- A ramp behind a pool robot's turning brush: dirt that the brush throws back runs up it into a funnel.
- Datum: pool floor under the front axle; y rearward, z up, mm.
- Brush: 78 across its fins, 360 long, axis at y -106, z 39. The ramp must not touch it.
- Funnel's floor: a 2 mm plate, top at z 21, front edge at y -62. The piece is fixed to this edge; its top should run on into the plate's without a step.
- Pool floor: the ramp starts as low as it can, but rides clear of tile edges and small stones up to 4 mm.
- It must give way to larger things and spring back.
- Treated water; 20,000 a year, one per robot.

It has the same section over its whole length, so it is extruded in EPDM and cut to 360 mm, the brush's length. EPDM stands treated water and bends away from a stone.

The blade's upper side climbs at about 38 degrees from a tip 5 mm over the pool floor to the plate's upper face, where it ends flush. Its upper side passes the brush's fins at 2.4 mm, close enough for thrown dirt to land on it.

The blade thins from 2.5 mm at its root to 1.4 mm at its tip. The tip yields first, while the root holds the slope.

Behind the root a tab 2 mm thick reaches 7 mm under the plate. It gives a flat face for glue, and the plate's front edge butts against the blade, which places it.

The part in build123d (millimetres):

```python
"""Squeegee."""

from build123d import *

RING_L = 36
RINGS = 10
ROLLER_HALF = RING_L * RINGS / 2
HOOD_EDGE = (-59, 21)
FUNNEL_LIP = -62
FLOOR_T = 2


def figure(corners):
    """A flat face through corners (x, y) or (x, y, radius)."""
    face = Face(Wire.make_polygon([c[:2] for c in corners]))
    for x, y, r in (c for c in corners if len(c) > 2 and c[2]):
        face = face.fillet_2d(r, [face.vertices().sort_by_distance((x, y, 0))[0]])
    return face if face.normal_at().Z > 0 else -face


def squeegee_section():
    """A tab under the funnel's floor, and the blade that ramps up to that floor from 5 mm over the ground."""
    y, z = FUNNEL_LIP, HOOD_EDGE[1] - FLOOR_T
    return figure([(y, z), (y + 7, z), (y + 7, z - 2), (y - 1, z - 2), (y - 18, 5), (y - 18.7, 6.2), (y, z + FLOOR_T)])


with BuildPart() as blade:
    with BuildSketch(Plane.YZ):
        add(squeegee_section())
    extrude(amount=ROLLER_HALF, both=True)

result = blade.part
```
